Design the toothed wheel that turns a robot's spline nut, with 46 teeth for a round-tooth belt of 5 mm pitch and 20 mm width; it passes 15 N m at the peak. Heights count from the nut's end face, which looks down. The nut's body is 43.5 mm across and has six M4 threads on 35 mm, and a 20 mm shaft runs through it. Fixed screw heads begin 9.8 mm above the face, and the belt's middle lies 3 mm below it. From below, the same six screws hold a separate flange that guides the belt; its crown is 50 mm across and 4 mm thick, and the crown's underside must be no more than 9 mm below the nut's face. The yearly need is 60, for indoor use.

The belt has to run almost level with the nut's end, so the wheel reaches up over the nut. An upper recess, 43.5 mm across and 8 mm deep, fits the nut's body and centres the wheel. The rim stops 1.75 mm short of the fixed screw heads.

The crown's underside may lie 9 mm below the nut's face and the crown takes 4 mm, which leaves a 5 mm web. Below the web, a recess 50 mm across and 8.65 mm deep receives the crown. Six 4.5 mm holes let the screws clamp flange, web and nut together. At 15 N m each screw's share is 15 / 0.0175 / 6 = 143 N, easily held by friction. The 21 mm bore clears the shaft.

The toothed face is 21.7 mm wide, 1.7 mm more than the belt. I turn the wheel from ready-toothed aluminium bar, so the shop cuts no teeth; about 9 mm of metal stays between tooth roots and lower recess.

The part in CadQuery (millimetres):

```python
"""Spline nut pulley. It stands on z = 0, which is 13.65 mm below the nut's end face."""

import math
import cadquery as cq

CLEAR = {3: 3.4, 4: 4.5, 5: 5.5, 6: 6.6, 10: 11}  # ISO 273, medium
LEAD_IN = 0.5
OUTER_Z = 462
FLOOR = 12
FLOOR_Z = OUTER_Z + FLOOR
NUT_FLANGE_T, NUT_BODY = 6, 43.5
SPLINE_NUT_NOSE, SPLINE_NUT_PCD = 12, 35
SLEEVE_FLANGE_T = 6
SLEEVE_H = 77
SLEEVE_TOP = FLOOR_Z + SLEEVE_FLANGE_T
SPLINE_NUT_BOTTOM = SLEEVE_TOP - SLEEVE_H - NUT_FLANGE_T - SPLINE_NUT_NOSE
HTD5 = dict(pitch=5, land=0.572, root=1.6, depth=2.16, tip=0.48)
FLANK_ANGLE = 8
SPLINE_BELT = dict(form=HTD5, width=20, large=46, z=382)
PULLEY_BORE = 21
PULLEY_PLAY = 1.3
SPLINE_PULLEY_H, SPLINE_PULLEY_WEB = 21.7, 5
SPLINE_PULLEY_Z = SPLINE_BELT["z"] - (SPLINE_BELT["width"] + PULLEY_PLAY) / 2
DISH_D = 50


def tip_diameter(form, teeth):
    return round(teeth * form["pitch"] / math.pi - 2 * form["land"], 2)


def slope(height, angle):
    return height * math.tan(math.radians(angle))


def cut_teeth(blank, form, teeth, height):
    """A pulley's section: round roots, flared flanks and rounded tips."""
    tip, root = tip_diameter(form, teeth) / 2, form["root"]
    centre = tip - form["depth"] + root
    dx = -root * math.sin(math.radians(FLANK_ANGLE))
    dy = root * math.cos(math.radians(FLANK_ANGLE))
    mouth = dy + slope(root - dx, FLANK_ANGLE)
    groove = (
        cq.Workplane("XY")
        .moveTo(dx, dy)
        .threePointArc((-root, 0), (dx, -dy))
        .lineTo(root, -mouth)
        .lineTo(root, mouth)
        .close()
        .extrude(height)
        .val()
    )
    grooves = (
        cq.Workplane("XY")
        .polarArray(centre, 0, 360, teeth)
        .eachpoint(lambda loc: groove.moved(loc))
    )
    return (
        blank.cut(grooves)
        .edges("|Z")
        .filter(lambda e: math.hypot(e.Center().x, e.Center().y) > tip - 0.001)
        .fillet(form["tip"])
    )


SPLINE_SEAT = SPLINE_NUT_BOTTOM - SPLINE_PULLEY_Z  # the nut's face, over the pulley's underside
DISH_TOP = SPLINE_SEAT - SPLINE_PULLEY_WEB

blank = (
    cq.Workplane("XY")
    .circle(tip_diameter(SPLINE_BELT["form"], SPLINE_BELT["large"]) / 2)
    .circle(PULLEY_BORE / 2)
    .extrude(SPLINE_PULLEY_H)
    .faces("<Z").workplane().hole(DISH_D, DISH_TOP)
    .faces(">Z").workplane().hole(NUT_BODY, SPLINE_PULLEY_H - SPLINE_SEAT)
    .faces("<Z").edges(cq.selectors.RadiusNthSelector(0)).chamfer(LEAD_IN)
    .faces(">Z").edges(cq.selectors.RadiusNthSelector(0)).chamfer(LEAD_IN)
    .faces(">Z").workplane()
    .polarArray(SPLINE_NUT_PCD / 2, 0, 360, 6)
    .hole(CLEAR[4])
)

pulley = cut_teeth(blank, SPLINE_BELT["form"], SPLINE_BELT["large"], SPLINE_PULLEY_H)

result = pulley
```
